- Fixed axle for a roll of tape in a bench instrument. It stands out from one plate, so that rolls can be changed from the free end.
- Datum: the plate's face, outwards positive. The plate is 10 mm thick and has a recess 12.1 across and 4 deep.
- An acetal drum turns on the axle, with a 12.2 bore from 10 to 75 mm. Felt behind it brakes it.
- A 2 mm washer presses on the drum at 75, on the floor of a recess 50 across; the drum itself ends at 100. It must slide along the axle but not turn, and has to follow as the felt wears.
- Then come a spring, 77 to 93, and a hand knob with an M8 thread, 93 to 111. The knob is set by two turns either way.
- Drum and full roll weigh 14 N, centred about 45 mm out. The spring pushes with up to 18 N.
- No lubricant; 0 to 40 °C.
- 150 a year.

The drum needs a smooth journal, and the clutch a thread with something to key the washer. Both come from one bar of 303 stainless, turned, then milled on one side and passivated. Acetal runs dry on it.

The axle is 113 long and 12 across, with 4 mm in the plate's recess. An M6 screw from behind pulls its end against the recess's floor. At the plate's face the load is 14 x 45 = 630 N mm. Around the tapped hole about 159 mm³ remain, so the stress is 4 MPa.

The 12 mm part ends at 72.5, while the drum's bore ends at 75. So the washer presses on the drum and not on the axle's shoulder, and can follow the felt by almost 2 mm before it slides off the thread that keys it.

A relief, 2.5 long, lets the M8 thread run out. The thread reaches to 109 and fills 16 mm of the knob. A flat along it, 3.2 from the axis, keeps the washer from turning, so that the drum can't turn the knob.

The part in CadQuery (millimetres):

```python
"""Supply axle. Z runs outwards from its end on the recess's floor, so the plate's face is at Z = 4."""

from math import radians, tan
import cadquery as cq

AXLE_D = 12
AXLE_L = 113
AXLE_THREAD_L = 34
AXLE_RELIEF = 2.5
AXLE_FLAT = 3
PITCH = {3: 0.5, 4: 0.7, 5: 0.8, 6: 1, 8: 1.25}


def tap(m, depth):
    """A blind thread, with the tap drill's hole and point below it."""
    drill_r = (m - PITCH[m]) / 2
    drill_depth = depth + 3 * PITCH[m]
    return (
        cq.Workplane("XZ")
        .polyline([
            (0, 0),
            (m / 2, 0),
            (m / 2, depth),
            (drill_r, depth),
            (drill_r, drill_depth),
            (0, drill_depth + drill_r / tan(radians(59))),
        ])
        .close()
        .revolve(360, (0, 0), (0, 1))
    )


shoulder = AXLE_L - AXLE_THREAD_L - AXLE_RELIEF

body = cq.Workplane("XY").circle(AXLE_D / 2).extrude(shoulder).edges("%CIRCLE").chamfer(0.8)
relief = cq.Workplane("XY", origin=(0, 0, shoulder)).circle(6.2 / 2).extrude(AXLE_RELIEF)
thread = (
    cq.Workplane("XY", origin=(0, 0, shoulder + AXLE_RELIEF))
    .circle(8 / 2)  # M8
    .extrude(AXLE_THREAD_L)
    .faces(">Z")
    .edges()
    .chamfer(0.8)
)
flat = (
    cq.Workplane("XY")
    .box(4 - (AXLE_FLAT + 0.2), 8, AXLE_L - (shoulder + 1), centered=(False, True, False))
    .translate((AXLE_FLAT + 0.2, 0, shoulder + 1))
)

result = (
    body.union(relief)
    .union(thread)
    .cut(flat)  # keys the thrust washer
    .cut(tap(6, 15.5))
)
```
